This part takes the drive from a small DC motor into the first reduction of a slow-running carriage. The motor turns at 4,200 r/min either way and gives 0.068 N·m. Its 8 mm shaft stands 38 mm out of the mounting face and has a 3 mm cross hole 19.4 mm from that face.

The part drives a bronze worm wheel: module 1, 36 teeth, 8 mm wide, no throat, cut right-hand for a single-start worm at a 3.58° lead angle. The wheel's axis crosses 40.4 mm from the motor's mounting face, at a centre distance of 26.04 mm.

Motor and worm go into the gear case together, through a 30 mm hole. The case is packed with semi-fluid grease. Make 3,000 a year.

A 3.58° lead angle at module 1 means a 16 mm pitch diameter, and so 18 mm over the threads, which passes the 30 mm hole easily. At 4,200 r/min the flanks slide at 3.5 m/s, so the worm is 16MnCr5, turned, chased and case-hardened, against the softer bronze. The bore is ground after hardening, to run true on the shaft.

The wheel's teeth reach into the worm over about 17 mm, so the threaded part is 20 mm long.

The motor shaft stops 2.4 mm short of the wheel's axis. A 13 mm sleeve therefore runs back toward the motor and gives 25.6 mm of shaft in the bore. A 3 mm cross pin through this sleeve, 21 mm from the mesh, carries the torque both ways and the thrust. At a 4 mm radius, 0.068 N·m is only 17 N on the pin. The thrust is the greater load: without friction it would be 2π × 68 N·mm / 3.15 mm of lead, or 136 N. A 3 mm steel spring pin stands some 6 kN in double shear, so it bears both easily. The wall over the bore is 2.75 mm at the thread root.

The part in CadQuery (millimetres):

```python
"""Motor worm. z = 0 is level with the wheel's axis, 40.4 mm from the motor's mounting face; +z points away from the motor."""

import math
import cadquery as cq


class Gear:
    """An involute gear; worm_d is the pitch diameter of the single-start worm that drives a worm wheel."""

    def __init__(self, module, teeth, worm_d):
        self.module = module
        self.teeth = teeth
        self.worm_d = worm_d

    @property
    def helix(self):
        return math.asin(self.module / self.worm_d)

    @property
    def pitch_d(self):
        return self.module * self.teeth / math.cos(self.helix)

    @property
    def lead(self):
        return math.pi * self.pitch_d / self.teeth


PRESSURE_ANGLE = math.radians(20)
FAST_WHEEL = Gear(1, 36, worm_d=16)
WORM_L = 20
WORM_PIN = -21
MOTOR_SHAFT_D = 8
HUB_D = 13
PIN_D = 3
EDGE = 0.5


def tooth_gap(module, pitch_line):
    """The corners (height, along) of one gap of a rack or worm."""
    half, slope = math.pi * module / 4, math.tan(PRESSURE_ANGLE)
    return [(pitch_line + h * module, s * (half + h * module * slope)) for h, s in ((1.2, -1), (-1.25, -1), (-1.25, 1), (1.2, 1))]


def cut_worm(body, wheel):
    path = cq.Workplane(obj=cq.Wire.makeHelix(wheel.lead, wheel.lead, wheel.worm_d / 2))
    groove = (
        cq.Workplane("XZ")
        .polyline(tooth_gap(wheel.module, wheel.worm_d / 2))
        .close()
        .sweep(path, isFrenet=True)
    )
    turns = math.ceil(WORM_L / 2 / wheel.lead + 0.5)
    for k in range(-turns, turns):
        body = body.cut(groove.translate((0, 0, k * wheel.lead)), clean=False)
    return body


bottom, top = WORM_PIN - 7, WORM_L / 2 + 1.5
hub_r, bore_r = HUB_D / 2, MOTOR_SHAFT_D / 2
tip_r = FAST_WHEEL.worm_d / 2 + FAST_WHEEL.module

worm = (
    cq.Workplane("XZ")
    .polyline([
        (hub_r - EDGE, bottom),
        (hub_r, bottom + EDGE),
        (hub_r, -WORM_L / 2),
        (tip_r, -WORM_L / 2),
        (tip_r, WORM_L / 2),
        (hub_r, WORM_L / 2),
        (hub_r, top - EDGE),
        (hub_r - EDGE, top),
        (bore_r + EDGE, top),
        (bore_r, top - EDGE),
        (bore_r, bottom + EDGE),
        (bore_r + EDGE, bottom),
    ])
    .close()
    .revolve(360, (0, 0, 0), (0, 1, 0))
)

cross_pin = cq.Workplane("XZ", origin=(0, 0, WORM_PIN)).circle(PIN_D / 2).extrude(HUB_D / 2 + 1, both=True)
worm = worm.cut(cross_pin)
worm = cut_worm(worm, FAST_WHEEL)

result = worm
```
